- Holds a small servo in a soft foam wing or tail panel, and anchors the cover over it.
- Datum: middle of the servo's arm, on the axis it turns about, which runs along the panel. Sizes run ahead or aft, then toward the panel's root.
- Servo, lying on its side: case 29 × 27 and 13 deep, centred 8 ahead and 19.5 rootward. Its lugs are 40 long overall and 2 thick, 12 rootward.
- The arm needs 22 × 11 clear, centred 1.5 rootward.
- Cover: 48 × 55, 1.5 thick, centred on the case. Two tapping screws, 2.2 × 6.5, at 19 ahead and 1 outward, and at 3 aft and 40 rootward.
- Foam pocket: 48.3 × 55.3.
- Load: up to 22 N along the pushrod when the servo stalls.
- Servos are changed in the depot with a screwdriver.
- 10,000 a year.

Foam can't hold screws or a servo's edges for long, so a stiff ring has to spread the load. Plywood glues well to foam, takes tapping screws and is laser-cut in one pass.

The frame fills the pocket at 48 × 55. It is 6 thick: the screws reach 5 below the cover, so they get a full bite without coming through. A stalled servo pushes 22 N onto a 55 × 6 edge, only 0.07 MPa on the foam.

The servo drops into a 29.3 × 27.3 opening. A narrow slot across it takes the lugs and stops the servo from moving along the panel, so the servo needs no screws of its own. With the cover off, it lifts out.

A third opening clears the arm and runs into the first. At least 3.7 of wood is left beyond the lugs. The two screw holes are 1.6 pilots, placed at opposite ends, where the ring is widest.

The model, in FreeCAD:

```python
"""Servo frame. x runs aft and y outward from the arm; z = 0 is the frame's mid-thickness, 3.5 nearer the cover than the arm's axis."""

import FreeCAD as App
import Part
from FreeCAD import Vector

SEAM = 0.3  # room for the servo and its lugs in the frame
SERVO, SERVO_AT = (29, 27, 13), (-8, -19.5)  # case without its gear dome, from the arm
SERVO_LUGS, SERVO_LUG_Y = (40, 2), -12
COVER, COVER_SCREWS, SERVO_FRAME = (48, 55), [(-19, 1), (3, -40)], 6
ARM_ROOM, ARM_ROOM_Y = (22, 11), -1.5


def block(length, width, x, y):
    """A block as thick as the frame, centred on x, y and z = 0."""
    corner = Vector(x - length / 2, y - width / 2, -SERVO_FRAME / 2)
    return Part.makeBox(length, width, SERVO_FRAME, corner)


frame = block(*COVER, *SERVO_AT)
frame = frame.makeFillet(5, [e for e in frame.Edges if e.BoundBox.ZLength > SERVO_FRAME / 2])

openings = [
    block(SERVO[0] + SEAM, SERVO[1] + SEAM, *SERVO_AT),
    block(SERVO_LUGS[0] + 2 * SEAM, SERVO_LUGS[1] + SEAM, SERVO_AT[0], SERVO_LUG_Y),
    block(*ARM_ROOM, 0, ARM_ROOM_Y),
]
for x, y in COVER_SCREWS:
    openings.append(Part.makeCylinder(0.8, SERVO_FRAME, Vector(x, y, -SERVO_FRAME / 2)))
for opening in openings:
    frame = frame.cut(opening)

result = frame.removeSplitter()
Part.show(result)
```
